Under the tip of a truck crane's boom, this plate carries the load chain. The datum is a point on the underside of a steel pad, 85 × 40 mm, with its long side along the boom; the point lies 32.5 mm behind the pad's front edge.

- The plate is welded to the pad, in the boom's vertical plane.
- An 8 mm shackle with a 16 mm jaw and an M10 bolt hangs from it.
- A link of the chain (8 mm wire, 32 mm wide, grade 80) can be hung in the plate to shorten the chain.
- The load is 8.9 kN, always plumb, while the boom tilts from 45° down to 40° up.
- With the boom fully up, a 5 mm rope passes in the same plane. Its centre line crosses the pad's level 101 mm ahead of the datum and slants 40° back toward the plate. They must not touch.
- 1,500 a year, outdoors.

The rope shapes this plate. Hanging square to the pad, its lower front corner would foul the rope by about 7.5 mm, even with a 10 mm radius. Raked back 8°, it clears by just over 2 mm.

The shackle's hole is 91 mm down. With the boom at its lowest, the load pulls 53° off the plate's length and bends its root with 650 Nm. At 48 × 12 mm that makes about 150 MPa, which structural steel would bear. The keyhole asks for more, so I use 450 HB wear steel, which also resists the hard links. It is laser cut.

Above the shackle's hole is the keyhole: a 32 mm eye, and below it a 10 mm slot that takes a link edgewise. The eye equals the link's width, so threading it needs a trial. A larger eye would weaken the 8 mm of steel on each side.

The keyhole also sets the thickness. A link hung in it holds the 8.9 kN beside the plate and bends it sideways. In a plate 6 mm thick, the load would hang at least 15 mm from the middle and bend it with 134 Nm: about 1,400 MPa in the two 8 × 6 mm strips beside the eye, where this steel yields at roughly 1,200 MPa. So the plate is 12 mm thick, which still fits the shackle's 16 mm jaw. The load then hangs at least 18 mm out and bends the strips with 160 Nm, but that makes only about 420 MPa: too much for structural steel, but not for this one. They would yield with the load some 50 mm out, farther than a link can hold it.

The part in FreeCAD (millimetres):

```python
"""Keyhole plate, drawn lying flat: X points toward the boom's tip and Y up the plate's length.

The brief's datum is at X = Y = 0, halfway through the thickness.
"""

from math import radians, tan

import FreeCAD as App
import Part
from FreeCAD import Vector

KEY_T = 12  # a link hung in the keyhole bends the plate sideways
KEY_W = 48
KEY_L = 106
KEY_EYE = 32
KEY_EYE_AT = 39
KEY_SLOT = 10
KEY_SLOT_END = 77
KEY_PIN = 91
KEY_HOLE = 10.5
KEY_RAKE, KEY_R = 8, 10

side, rise = KEY_W / 2, KEY_W / 2 * tan(radians(KEY_RAKE))
outline = Part.makePolygon(
    [
        Vector(-side, -KEY_L, 0),
        Vector(side, -KEY_L, 0),
        Vector(side, rise, 0),
        Vector(-side, -rise, 0),
        Vector(-side, -KEY_L, 0),
    ]
)
plate = Part.Face(outline).extrude(Vector(0, 0, KEY_T))
corners = [
    e
    for e in plate.Edges
    if e.BoundBox.ZLength > KEY_T / 2 and e.CenterOfMass.y < -KEY_L + 1
]
plate = plate.makeFillet(KEY_R, corners)

eye = Part.makeCylinder(KEY_EYE / 2, KEY_T, Vector(0, -KEY_EYE_AT, 0))

r = KEY_SLOT / 2
top_left = Vector(-r, -KEY_EYE_AT, 0)
top_right = Vector(r, -KEY_EYE_AT, 0)
low_left = Vector(-r, -KEY_SLOT_END + r, 0)
low_right = Vector(r, -KEY_SLOT_END + r, 0)
slot_wire = Part.Wire(
    [
        Part.LineSegment(top_left, low_left).toShape(),
        Part.Arc(low_left, Vector(0, -KEY_SLOT_END, 0), low_right).toShape(),
        Part.LineSegment(low_right, top_right).toShape(),
        Part.LineSegment(top_right, top_left).toShape(),
    ]
)
slot = Part.Face(slot_wire).extrude(Vector(0, 0, KEY_T))

pin = Part.makeCylinder(KEY_HOLE / 2, KEY_T, Vector(0, -KEY_PIN, 0))

result = plate.cut(eye).cut(slot).cut(pin).removeSplitter()
Part.show(result)
```
